Compressed air modules are joined by a connector whose two screws lie in grooves above and below the outlet port; this part, 120,000 a year, lines one groove and guides the screw, at 5 to 50 °C. Take the middle of the lower groove's floor as datum, seen from outside: the groove is 5 mm wide at its floor and 5 mm deep to the port face, beyond which nothing may stand, its upper side is the port pad's straight edge and its lower side opens at 42°. The pad's edge has a notch 5.5 mm wide and 2.2 mm high, 16.5 mm to the left, and the 2.2 mm wall under the floor has a window at each end, 3.5 x 7 mm, with its inner edge 24.1 mm from the middle and its centre 1 mm above the datum; the upper groove is the same turned by 180°.

The rail has to give a screw a smooth channel and go on by hand, so it is a clip. PA6 is springy enough for the hooks and slides well against a screw, and 120,000 a year suit injection moulding.

Its section follows the groove: a 1.3 mm floor, a thin upright against the pad, and a flank that leans out with the groove's open side. The screw is led down that slope to the floor. The upright, the flank and the key end 4.7 mm up, 0.3 mm under the port face. The hooks let the rail lift 0.2 mm, so one that ended level with the face could stand 0.2 mm beyond it and keep the next module off the metal; this one stays 0.1 mm under the face even when lifted, which allows for one moulded slightly tall. Only the flank's top is lower for this: its outer corner stays 4.2 mm up, as 0.3 mm further down it would run into the groove's open side.

At each end a leg passes through a window and hooks behind the 2.2 mm wall with a 0.6 mm barb. The legs leave 2.4 mm under the floor, so the barbs snap home with 0.2 mm to spare. A 5.1 mm key enters the pad's notch. Since the two grooves are the same after half a turn, one mould serves both.

CAD program (build123d, mm):

```python
"""Coupling rail. Lines an outlet groove and guides a module connector's screw; z points out of the groove's floor."""

from build123d import *

WIDTH = 62
BLOCK_W = 52
FACE, SIDE = WIDTH / 2, BLOCK_W / 2
PAD_W = 48
KEY_Y, KEY_W, KEY_H = 16.5, 5.5, 2.2
LEDGE_W = 39
GROOVE_H = 5
CATCH_H = 7
POCKET_W = 48
ON = (Align.CENTER, Align.CENTER, Align.MIN)
UNDER = (Align.CENTER, Align.CENTER, Align.MAX)

half, proud, leg, wall = GROOVE_H / 2 - 0.1, FACE - SIDE, PAD_W / 2 + 0.3, SIDE - POCKET_W / 2 + 0.4
top = proud - 0.3  # under the port face even when the rail lifts by its hooks' play of 0.2
with BuildPart() as rail:
    with BuildSketch(Plane.YZ):
        Polygon((-half, 0), (half, 0), (half, proud - 2), (half - 0.1, top), (half - 1, top), (half - 1.2, 2.2), (0, 1.3), (1 - half, 1.3),
                (-half - 1.5, proud - 1.2), (-half - 1.7, top), (-half - 3.7, top), (-half - 3.7, proud - 0.8), align=None)
    extrude(amount=LEDGE_W / 2 + 2, both=True)
    Box(2 * leg, 2 * half, 1.3, align=ON)
    with Locations((-KEY_Y, half + KEY_H / 2 - 0.5, top)):
        Box(KEY_W - 0.4, KEY_H + 0.6, 2, align=UNDER)
    # Hooks that clasp the wall between two windows
    with BuildSketch(Plane.XZ.offset(half - 0.2)):
        Polygon((leg, 1.3), (leg, -wall), (leg - 0.6, -wall), (leg - 0.6, -wall - 0.3), (leg + 0.2, -wall - 1.5), (leg + 1, -wall - 1.5),
                (leg + 1.1, 0), (leg + 3, 0), (leg + 3, 1.3), align=None)
        mirror(about=Plane.YZ)
    extrude(amount=0.6 - CATCH_H)

result = rail.part
```
